Each end of a squeegee's suction channel has to be closed by a rigid wall that also backs a 3 mm rubber seal reaching to the floor. The channel is welded aluminium: its front and rear walls stand 28.9 mm apart inside, with lower edges 15 mm above the floor, and its roof is 35.2 mm above those edges. The seal is clamped on the inner side by one M4 screw, 14.4 mm behind the front wall and 23 mm above the floor. In work the beam sinks 2.5 mm, and the front rubber blade folds rearward under the channel. Suction can reach 16 kPa if the inlet blocks. 400 a year, for wet floors.

Even at 16 kPa the air pushes on this plate with only about 20 N, so welding and the seal decide its form. It is laser-cut from 3.04 mm 5052 aluminium, which welds to the channel, and at 28.8 mm wide it drops in between the walls.

If it stopped level with the walls, the lowest 15 mm of the rubber seal would have nothing behind it to keep it from folding outward. A tongue therefore goes 8 mm further down, to 7 mm above the floor, and still has 4.5 mm when the beam sinks. Suction draws the seal the other way, into the channel, with about 8 N at 16 kPa on those 15 mm, where it spans the 35 mm from blade to blade. Against that the tongue gives no support: only the clamp and the rubber's own stiffness hold the seal. That is too little: the clamp's plate ends 13 mm above the floor, and below it rubber of about 3 MPa would bend by 0.016 × 13⁴ / (8 × 3 × 2.25) = 8 mm, so it folds in. The clamp's plate must reach down to 7 mm as the tongue does, with the same slant at the front; the bend is then 0.7 mm.

At the front the tongue is cut off at a slant over the first 10 mm, which leaves the front blade room to fold back. One 4.5 mm hole takes the seal's clamping screw.

The model, in CadQuery:

```python
"""End plug. Its tongue backs the end seal, and leaves room for the front blade to fold.

x runs rearward from the plug's front edge, and y up from the lower edges of the channel's walls, 15 mm above the floor.
"""

import cadquery as cq

SHEET = 3.04
PLATE = 4.76
CLEAR = {3: 3.4, 4: 4.5, 5: 5.5, 6: 6.6, 8: 9}
FRONT_BLADE_R = 845
REAR_BLADE_R = 883
BLADE_T = 3
CHANNEL_Z = 15
BEAM_TOP = 55
END_SCREW_Z = 23

BEAM_UNDER = BEAM_TOP - PLATE
FRONT_WALL_R, REAR_WALL_R = FRONT_BLADE_R + BLADE_T, REAR_BLADE_R - SHEET
CHANNEL_W = REAR_WALL_R - FRONT_WALL_R - SHEET
END_W = CHANNEL_W - 0.1
END_SCREW = (END_W / 2, END_SCREW_Z - CHANNEL_Z)

high = BEAM_UNDER - CHANNEL_Z
plug = (
    cq.Workplane("XY")
    .polyline([(0, 0), (10, -8), (END_W, -8), (END_W, high), (0, high)])
    .close()
    .extrude(SHEET / 2, both=True)
    .edges("|Z")
    .edges("<Y")
    .fillet(2)
    .faces(">Z")
    .workplane(origin=(0, 0, 0))
    .pushPoints([END_SCREW])
    .hole(CLEAR[4])
)

result = plug
```
